- Keeps flux dust off the sliding faces of a hand slide, and oils them.
- The way has a 90 degree vee notch, 8 mm deep. Datum: the line where its flanks meet.
- The runner, which follows the notch with 0.03 mm of play, has a cross slot near each end: 5 mm wide along the travel, its floor 15 mm from the datum.
- A 3 mm oil hole opens into the slot, 3 mm above its floor.
- Nothing but slot and way may be needed to hold the part, and it must not lift the runner or add much drag.
- Travel 210 mm, by hand; oiled weekly.
- Eight per machine, 240 a year.

Wool felt both wipes and stores oil, which a rubber lip cannot do. At 5 mm thick it fills the slot, and the notch shuts it in, so there is no fastener.

The piece is a small house shape, 18 mm wide and 14.3 high, laser cut from sheet and soaked in way oil. Its two roof flanks stand 0.3 mm further out than the notch, about 0.2 mm square to each flank. That is enough to keep them pressed against steel, and soft enough that the runner still rides on its own faces.

The ridge is cut flat, 2 mm wide, and stays 0.7 mm off the bottom of the notch, so the felt bears on the flanks and not on the corner. The oil hole meets the felt low down, and the oil soaks from there to the flanks.

The part in build123d (millimetres):

```python
"""Way wiper. The line where the notch's flanks meet lies at x = 20, y = 53; the ridge points to +y, and z runs along the travel from the middle of the felt."""

from build123d import *

SLIDE_BACK = 10
SLIDE_MOUTH = 90
RUNNER_L = 155
WAY_W = 20
WAY_VEE = 8
RUNNER_CLEAR = 1
WAY_X, WIPER_Z, WIPER_Y, WIPER_SQUEEZE = SLIDE_BACK + WAY_W / 2, (RUNNER_L / 2 - 9, RUNNER_L / 2 - 4), 38, 0.3  # oiled felts in the runner


def ends(span):
    return tuple(sorted(span)) if isinstance(span, tuple) else (-span / 2, span / 2)


def pad(axis, sketch, span, mode=Mode.ADD):
    """Extrudes a sketch over a span of the axis."""
    low, high = ends(span)
    plane = {"X": Plane.YZ.offset(low), "Y": Plane.XZ.offset(-high), "Z": Plane.XY.offset(low)}[axis]
    extrude(plane * sketch, amount=high - low, dir=plane.z_dir, mode=mode)


def prism(axis, corners, span, r=0, mode=Mode.ADD):
    with BuildSketch() as outline:
        Polygon(*corners, align=None)
        if r:
            fillet(outline.vertices(), r)
    pad(axis, outline.sketch, span, mode)


def runner_vee(out):
    """The runner's edge at +y, standing so much further out than the way's vee."""
    side, half = SLIDE_MOUTH / 2 - RUNNER_CLEAR + out, WAY_VEE + RUNNER_CLEAR
    return [(WAY_X - half, side), (WAY_X - 1, side + half - 1), (WAY_X + 1, side + half - 1), (WAY_X + half, side)]


vee = runner_vee(WIPER_SQUEEZE)
with BuildPart() as felt:
    prism("Z", [(vee[0][0], WIPER_Y), *vee, (vee[-1][0], WIPER_Y)], WIPER_Z[1] - WIPER_Z[0])

result = felt.part
```
